This piece carries a robot arm with a 12 kg payload on its pedestal and lets the supply cable in. Heights are from the pedestal's face, angles from the cable socket.

- Pedestal: tapped M8 holes on a 170 mm circle at 30°, 120°, 210° and 300°, reached only from above; 8 mm dowels on a 174 mm circle at 75° and 255°
- First joint: a 127.98 mm spigot enters from above to 12.8 mm below height 68. It has 24 radial M4 threads, evenly spaced from 7.5° and 6.3 mm below that height, for 12 mm sunk screws, and a 4 mm clocking pin 4 mm below it at 0°
- A rubber band, 142 mm outside, covers those screws on a seat 139 mm across and 11 mm long
- Cable socket: faces sideways at height 27; body 33.4 × 17.4 mm, two M3 screws 44 mm apart, 52 mm of room behind its face
- Underside: closed by a 156.2 × 1.9 mm plate with six M3 button-head screws, heads 1.65 mm high, on a 149 mm circle and a 139 × 1.5 mm O-ring; nothing below the pedestal's face
- Peak load 430 N m, tipping or twisting
- Indoors, IP54; 600 a year

A round foot, a collar and a side box in one sealed piece suit a casting: A356, machined at the seats and painted. The outside tapers upward and the room inside narrows from 136 mm to about 122 mm under the collar, so the core can open toward the foot.

The foot is 190 mm across. Four open pockets, 17 mm wide, take the M8 heads and washers on seats 18 mm thick. If 430 N m tips the foot about its edge, the farthest bolt carries 430 × 0.18 / 0.0506 = 1.5 kN, little for an M8.

The collar is bored to 128 mm, 13 mm deep, which leaves a 5.5 mm wall for the countersinks. A 12 mm screw then has 6.5 mm in the spigot. An open notch, 4.2 mm wide, takes the pin.

The box is 62 mm wide at the bottom and 60 mm at the socket's height, so the socket's screws stand 8 mm from its sides. The recess underneath is 4 mm deep and keeps plate and screw heads off the pedestal.

The model, in CadQuery:

```python
"""Base."""

import math
import cadquery as cq

BASE_HEIGHT = 68
BAND = 1.5  # thickness of a seam band
NOTCH_PLAY = 0.2
LEAD = 0.5  # lead-in chamfer
EDGE = 0.3  # broken edge
DRAFT = 0.035  # 2 degrees, on castings
PITCH = {3: 0.5}
CLEAR = {4: 4.5, 8: 9}
SUNK_HEAD = 2.24  # ISO 10642, times the thread

# Sizes of the first joint: the collar, the spigot and the screws and pin between them
BRANCH = 142
COLLAR = BRANCH - 2 * BAND
COLLAR_LENGTH = 11
SPIGOT, SPIGOT_LENGTH = 128, 13
PASSAGE = SPIGOT - 6
SEAM_SCREW, SEAM_SCREW_COUNT, SEAM_SCREW_DEPTH = 4, 24, 6.3
SEAM_PIN = 4

FOOT, FOOT_HEIGHT = 190, 16
BASE_MOUTH = 136  # the opening underneath
BOX_WIDTH, BOX_HEIGHT, BOX_FACE, BOX_EDGE, BOX_BLEND = 62, 51, 89, 5, 6
ANCHOR, ANCHOR_CIRCLE, ANCHOR_ANGLES = 8, 170, (30, 120, 210, 300)  # the bolts that hold the arm down, set from above
ANCHOR_POCKET, ANCHOR_SEAT = 17, 18  # width of the pocket for a bolt's head and washer, and height of its floor
FLOOR_DOWEL, FLOOR_DOWEL_CIRCLE, FLOOR_DOWEL_ANGLES = 8, 174, (75, 255)
FLOOR_RECESS = 157
FLOOR_DEPTH = 4
FLOOR_SCREW, FLOOR_SCREW_COUNT, FLOOR_SCREW_CIRCLE = 3, 6, 149
FLOOR_O_RING = (139, 1.5)
INLET_Z = 27
INLET_WINDOW = (34, 18)
INLET_SCREW, INLET_SCREW_SPACING = 3, 44


def turned(points):
    """Solid of revolution about Z through points (diameter, z)."""
    return cq.Workplane("XZ").polyline([(d / 2, z) for d, z in points]).close().revolve(360, (0, 0, 0), (0, 1, 0))


def blind_hole(d, drill, depth, drilled):
    """Cutter for a blind hole that runs along +Z from its mouth, with the drill's 140 degree point."""
    point = drill / 2 / math.tan(math.radians(70))
    return turned([(0, -1), (d, -1), (d, depth), (drill, depth), (drill, drilled), (0, drilled + point)])


def tapped_hole(d, depth):
    pitch = PITCH[d]
    return blind_hole(d, d - pitch, depth, depth + max(2 * pitch, 1))


def placed(tool, places):
    """The tool at each of the places on a workplane."""
    return places.eachpoint(lambda place: tool.val().moved(place), True)


def base_skin():
    """The foot, its cone and the connector box, drafted from the floor."""
    shoulder, foot_top = (BRANCH / 2, BASE_HEIGHT - COLLAR_LENGTH), (FOOT / 2 - DRAFT * FOOT_HEIGHT, FOOT_HEIGHT)
    skin = (
        cq.Workplane("XZ")
        .moveTo(*shoulder)
        .lineTo(BRANCH / 2 - 0.4, BASE_HEIGHT)
        .lineTo(0, BASE_HEIGHT)
        .lineTo(0, 0)
        .lineTo(FOOT / 2, 0)
        .lineTo(*foot_top)
        .spline([shoulder], tangents=[(-0.25, 1), (-0.7, 1)], includeCurrent=True)
        .close()
        .revolve(360, (0, 0, 0), (0, 1, 0))
    )
    half, top = BOX_WIDTH / 2, BOX_WIDTH / 2 - BOX_HEIGHT * math.tan(DRAFT)
    box = (
        cq.Sketch()
        .polygon([(-half, 0), (half, 0), (top, BOX_HEIGHT), (-top, BOX_HEIGHT), (-half, 0)])
        .vertices(">Y")
        .fillet(BOX_EDGE)
    )
    skin = skin.union(cq.Workplane("YZ").placeSketch(box).extrude(FOOT))

    # the seam where the box meets the foot and its cone
    skin = (
        skin.edges()
        .filter(lambda e: 50 < e.Center().x < FOOT / 2 and 1 < e.Center().z < BOX_HEIGHT + 0.1)
        .fillet(BOX_BLEND)
    )
    return skin.cut(cq.Workplane("YZ", origin=(BOX_FACE, 0, 0)).rect(2 * FOOT, 2 * FOOT).extrude(FOOT))


def base_room(past=1):
    return turned([
        (0, -past), (BASE_MOUTH, -past), (BASE_MOUTH, 0), (BASE_MOUTH - 2, FOOT_HEIGHT + 10),
        (PASSAGE, BASE_HEIGHT - SPIGOT_LENGTH - 3), (PASSAGE - 1.5, BASE_HEIGHT + past), (0, BASE_HEIGHT + past),
    ])


def collar_cuts(body):
    """What is machined off a cast collar: the band's seat, the bore for the spigot and the notch for its pin."""
    seat = [(COLLAR - 2 * EDGE, 0), (COLLAR, -EDGE), (COLLAR, -COLLAR_LENGTH), (BRANCH + 8, -COLLAR_LENGTH), (BRANCH + 8, 0)]
    bore = [(0, 0), (SPIGOT + 2 * LEAD, 0), (SPIGOT, -LEAD), (SPIGOT, -SPIGOT_LENGTH), (0, -SPIGOT_LENGTH)]
    width, depth = SEAM_PIN + NOTCH_PLAY, 1.5 * SEAM_PIN + 0.5
    notch = cq.Workplane("XY", origin=(0, 0, BASE_HEIGHT - depth)).box(BRANCH / 2, width, depth, centered=(False, True, False))
    for points in (seat, bore):
        body = body.cut(turned(points).translate((0, 0, BASE_HEIGHT)))
    return body.cut(notch)


def collar_holes():
    """The sunk screws locate a seam and clamp the collar onto the spigot, where friction carries the load. Collar and spigot are drilled from one master jig."""
    clear, head, wall = CLEAR[SEAM_SCREW], SUNK_HEAD * SEAM_SCREW, (COLLAR - SPIGOT) / 2
    screw = (
        cq.Workplane("XZ")
        .polyline([
            (1, 0), (1, head / 2 + 0.1), (0.1, head / 2 + 0.1), ((clear - head) / 2, clear / 2),
            (-wall - 0.4, clear / 2), (-wall - 0.4, 0),
        ])
        .close()
        .revolve(360, (0, 0, 0), (1, 0, 0))
    )
    places = (
        cq.Workplane("XY", origin=(0, 0, BASE_HEIGHT - SEAM_SCREW_DEPTH))
        .polarArray(COLLAR / 2, 180 / SEAM_SCREW_COUNT, 360, SEAM_SCREW_COUNT)
    )
    return placed(screw, places)


def groove(o_ring, z):
    """Groove in which a face squeezes an O-ring by a fifth."""
    bore, cord = o_ring
    middle, width, depth = bore + cord, 1.984, 0.8 * cord
    return turned([(middle - width, z), (middle + width, z), (middle + width, z + depth), (middle - width, z + depth)])


def make_base():
    base = collar_cuts(base_skin().cut(base_room()))
    base = base.cut(cq.Workplane("XY").circle(FLOOR_RECESS / 2).extrude(FLOOR_DEPTH, both=True))
    base = base.cut(groove(FLOOR_O_RING, FLOOR_DEPTH))
    base = base.cut(cq.Workplane("YZ", origin=(BOX_FACE, 0, INLET_Z)).slot2D(*INLET_WINDOW).extrude(-32))

    # anchor bolts and their pockets, open to the outside
    base = base.cut(
        cq.Workplane("XY", origin=(0, 0, ANCHOR_SEAT))
        .polarArray((ANCHOR_CIRCLE + ANCHOR_POCKET) / 2, ANCHOR_ANGLES[0], 360, len(ANCHOR_ANGLES))
        .slot2D(2 * ANCHOR_POCKET, ANCHOR_POCKET)
        .extrude(BASE_HEIGHT)
    )
    base = base.cut(
        cq.Workplane("XY", origin=(0, 0, -1))
        .polarArray(ANCHOR_CIRCLE / 2, ANCHOR_ANGLES[0], 360, len(ANCHOR_ANGLES))
        .circle(CLEAR[ANCHOR] / 2)
        .extrude(ANCHOR_SEAT + 1.4)
    )

    # reamed holes for the floor dowels
    base = base.cut(placed(
        blind_hole(FLOOR_DOWEL, FLOOR_DOWEL - 0.2, 10, 11),
        cq.Workplane("XY").polarArray(FLOOR_DOWEL_CIRCLE / 2, FLOOR_DOWEL_ANGLES[0], 360, len(FLOOR_DOWEL_ANGLES)),
    ))

    # tapped holes for the floor and the inlet
    base = base.cut(placed(
        tapped_hole(FLOOR_SCREW, 7.5),
        cq.Workplane("XY", origin=(0, 0, FLOOR_DEPTH))
        .polarArray(FLOOR_SCREW_CIRCLE / 2, 180 / FLOOR_SCREW_COUNT, 360, FLOOR_SCREW_COUNT),
    ))
    base = base.cut(placed(
        tapped_hole(INLET_SCREW, 9),
        cq.Workplane("ZY", origin=(BOX_FACE, 0, INLET_Z))
        .pushPoints([(0, -INLET_SCREW_SPACING / 2), (0, INLET_SCREW_SPACING / 2)]),
    ))
    return base.cut(collar_holes())


result = make_base()
```
